Three narrow V-belts (SPZ section, ISO 4183) drive the flail rotor of a mulcher. This is the pulley on the rotor's shaft.

Datum: the spacer's face on the shaft, against which the pulley is clamped; distances run outward.
- The driving pulley has a pitch diameter of 175 mm and turns at 2,400 rpm; the rotor needs 3,000.
- Belt centres at 8, 20 and 32 mm.
- Shaft 25 mm, ending at 29 mm, with an M10 thread in its end. Parallel key 8 × 7 × 22, seated 4 deep, its middle at 14.
- A 32 mm washer, 3 thick, and an M10 bolt head, 6.4 high, hold the pulley on.
- The belt case leaves a radius of 76 mm, and its cover lies at 42 mm.
- Torque 50 N m, peak 62. Dust and chaff. Ten a year.

The speeds fix the pitch diameter: 175 × 2,400 / 3,000 = 140 mm. With the grooves' lips the pulley measures 144, which leaves 4 mm to the case.

Width is the harder limit. Three grooves need a 40 mm rim, and bolt head and washer add 9.4 mm to whatever they sit on. So the hub is only 30 mm long, and the outer face is recessed by 10 mm inside the rim; the bolt disappears in it. The shaft ends 1 mm short of the hub, so the washer clamps the hub and not the shaft.

I turn it from C45 bar, as ten a year repay no casting pattern, and broach the keyway. At peak the key presses with 62 / 0.0125 = 5 kN on about 3 × 14 mm of its straight flank, some 120 MPa, which C45 bears. The body stays solid, and runs true at 3,000 rpm.

The model, in build123d:

```python
"""Rotor pulley."""

import math
from build123d import *

def sin(degrees):
    return math.sin(math.radians(degrees))


def tan(degrees):
    return math.tan(math.radians(degrees))


Z = Vector(0, 0, 1)
ROTOR_BEARING = (25, 52, 18)
ROTOR_PULLEY_D = 140
PULLEY_W = 40
PULLEY_HUB = 30
GROOVES = (8, 20, 32)
GROOVE_TOP, GROOVE_FLOOR, GROOVE_DEPTH = 9.7, 2.2, 11  # SPZ to ISO 4183
KEY_W = 8


def rounded(corners, closed=True):
    """Edges through the corners (u, v) or (u, v, radius)."""
    points, turns = [Vector(c[0], c[1]) for c in corners], []
    for k, (corner, p) in enumerate(zip(corners, points)):
        if len(corner) == 2 or not closed and k in (0, len(points) - 1):
            turns.append((p, p))
            continue
        a, b = (points[k - 1] - p).normalized(), (points[(k + 1) % len(points)] - p).normalized()
        half, r = a.get_angle(b) / 2, corner[2]
        turns.append((p + a * (r / tan(half)), p + (a + b).normalized() * (r / sin(half) - r), p + b * (r / tan(half))))
    edges = []
    for turn, following in zip(turns, turns[1:] + turns[:1] * closed):
        edges += [Edge.make_three_point_arc(*turn)] if len(turn) == 3 else []
        edges += [Edge.make_line(turn[-1], following[0])] if (following[0] - turn[-1]).length > 1e-6 else []
    return Wire(edges)


def outline(corners):
    face = Face(rounded(corners))
    return face if face.normal_at().Z > 0 else -face


def lathe(corners):
    """A half section (radius, z) to revolve about z."""
    return Plane.XZ * outline(corners)


def block(x, y, z, radius=0, mode=Mode.ADD):
    """A box between the limits, its upright edges rounded."""
    corners = [(x[i], y[j], radius) if radius else (x[i], y[j]) for i, j in ((0, 0), (1, 0), (1, 1), (0, 1))]
    add(Solid.extrude(outline(corners).moved(Pos(0, 0, z[0])), Z * (z[1] - z[0])), mode=mode)


PULLEY_BORE = ROTOR_BEARING[0] + 0.05
KEYWAY_TO = ROTOR_BEARING[0] / 2 + 3.3
pitch_d = ROTOR_PULLEY_D

r, bore = pitch_d / 2 + 2, PULLEY_BORE / 2
grooves = [p for z in GROOVES for p in ((r, z - GROOVE_TOP / 2), (r - GROOVE_DEPTH, z - GROOVE_FLOOR / 2), (r - GROOVE_DEPTH, z + GROOVE_FLOOR / 2), (r, z + GROOVE_TOP / 2))]
with BuildPart() as pulley:
    revolve(lathe([(bore, 0), (r, 0), *grooves, (r, PULLEY_W), (r - 18, PULLEY_W), (r - 18, PULLEY_HUB), (bore, PULLEY_HUB)]), Axis.Z)
    block((0, KEYWAY_TO), (-KEY_W / 2, KEY_W / 2), (0, PULLEY_HUB), mode=Mode.SUBTRACT)

result = pulley.part
```
